The boom of a demolition robot is a welded box, 940 mm from foot pivot to elbow. Its two 5 mm side plates stand 54 mm apart. This piece closes the rear.

- Datum: foot pivot, on the boom's centre line. The rear edges of the sides lie 37 mm behind it.
- Bosses 40 mm in diameter cross the box at both pivots, that at the elbow 3 mm behind the datum line.
- 8 mm cheek plates reinforce both sides up to about 375 mm.
- Two 13 mm hoses come up the back and turn into the box between about 190 and 260 mm.
- Hose clips: one M5 screw each, 21 mm left of centre, at 110 and 690 mm.
- The boom bends with up to 5.2 kN m.
- Outdoors, under rubble.
- 50 a year.

This is the rear flange of a box beam, so it wants full width, full length and few holes. I cut a strip of 5 mm S355, 54 x 940 mm, that fits between the sides with its outer face flush with their edges. Its inner face is 32 mm behind the datum and clears both bosses.

Just above the cheeks the box is about 76 mm deep, with a section modulus near 27,700 mm³. The full 5.2 kN m would give 188 MPa there, against a yield of 355.

The hoses need a way in. One slot, 130 x 40 mm, runs from 180 to 310 mm up. It is long because a hose enters on a curve. It lies where the cheeks flank the box and make up for the metal lost, and its round ends leave no corner for a crack.

Two holes are tapped M5 for the clips. The strip is painted with the boom.

The part in CadQuery (millimetres):

```python
"""Boom back, drawn flat: x points right and y up the boom from the foot pivot; z = 0 is the inner face, 32 behind the pivot, and z points to the rear."""

import cadquery as cq

WALL = 5
BOOM_Y = 32
ELBOW_ON_BOOM = (3, 940)
BOOM_BACK_SLOT = (245, 130, 40)
BOOM_CLIPS = [(-21, 110), (-21, 690)]

middle, length, width = BOOM_BACK_SLOT

back = (
    cq.Workplane("XY")
    .box(2 * (BOOM_Y - WALL), ELBOW_ON_BOOM[1], WALL, centered=(True, False, False))
    .pushPoints([(0, middle)])
    .slot2D(length, width, 90)
    .cutBlind(WALL)
    .pushPoints(BOOM_CLIPS)
    .circle(5 / 2)
    .cutBlind(WALL)
)

result = back
```
